Background: a controller case sits behind the front panel of a wet-process machine. Its front cover also carries three circuit boards on its inner side.

Heights are measured down from the underside of the case's top panels, sideways positions from the middle, as seen from the front.
- The opening is 252 mm wide and 204 mm high.
- M3 threads in the case: 60 mm to each side, at 5 and 192 mm down.
- Boards, width × height: 88 × 130 centred 79 mm left, 84 × 130 centred 10 mm right, 68 × 104 centred 89 mm right. All lower edges are 173 mm down. Each has a 3.2 mm hole 5 mm in from every corner.
- The boards must stand at least 6 mm off the metal and come out together with the cover.
- Splashes may reach the outside.
- 200 a year.

The cover is a flat plate of 251 × 203.5 mm, half a millimetre short at each side and at the bottom, so that it drops into the case without filing. I laser-cut it from 1.5 mm 5052 aluminium. It is light, does not rust and is stiff enough between its screws for three small boards.

Four 3.4 mm holes take the M3 screws. Twelve holes of 4.2 mm, in the boards' own pattern, take 8 mm standoffs that are pressed in flush with the outside, so the boards stand 6.5 mm off the plate. The boards can then be mounted on the bench, and the cover goes in as one unit.

Because water may splash here, the plate has no vents. Standoffs and their screws fill the twelve holes, and the case has to lose its heat elsewhere.

Left open, the 0.5 mm gaps at both sides and at the bottom lead splashes straight into the case. So once the cover is screwed in, and before the case is powered, I have these three gaps and the rounded corners filled with a bead of neutral-cure silicone sealant, wiped flush with the plate. It is cut with a knife when the cover has to come out, and laid anew afterwards.

The part in CadQuery (millimetres):

```python
"""Front lid."""

import cadquery as cq

CLEAR = {3: 3.4, 3.5: 3.9, 4: 4.5, 5: 5.5, 6: 6.6, 8: 9}
CASE_X = 128
CASE_T = 2
CASE_H = 208
RAIL_W = 10
LID_T = 1.5
LID_SCREW_X = 60
BOARD_Z, BOARD_EDGE = -175, 5
SPEED_BOARD, RELAY_BOARD, LOGIC_BOARD, BOARD_XS = (84, 130), (68, 104), (88, 130), (10, 89, -79)
SIDES = (-1, 1)

RAIL_X = CASE_X - CASE_T
RAIL_ZS = (-CASE_T - RAIL_W / 2, 2 * CASE_T + RAIL_W - CASE_H)
LID_SCREWS = [(a * LID_SCREW_X, z + CASE_T) for a in SIDES for z in RAIL_ZS]


def board_holes(size):
    return [(a * (size[0] / 2 - BOARD_EDGE), b * (size[1] / 2 - BOARD_EDGE)) for a in SIDES for b in SIDES]


BOARD_SIZES = (SPEED_BOARD, RELAY_BOARD, LOGIC_BOARD)
BOARDS = [(x, BOARD_Z + high / 2 + CASE_T) for x, (_, high) in zip(BOARD_XS, BOARD_SIZES)]
BOARD_SCREWS = [(x + dx, y + dy) for (x, y), size in zip(BOARDS, BOARD_SIZES) for dx, dy in board_holes(size)]

high = CASE_H - 2 * CASE_T - 0.5  # sealant fills the gaps at the bottom and the sides

result = (
    cq.Workplane("XY")
    .center(0, -high / 2)
    .rect(2 * RAIL_X - 1, high)
    .extrude(LID_T)
    .edges("|Z")
    .fillet(3)
    .faces(">Z")
    .workplane(origin=(0, 0, 0))
    .pushPoints(LID_SCREWS)
    .hole(CLEAR[3])
    .faces(">Z")
    .workplane(origin=(0, 0, 0))
    .pushPoints(BOARD_SCREWS)
    .hole(4.2)
)
```
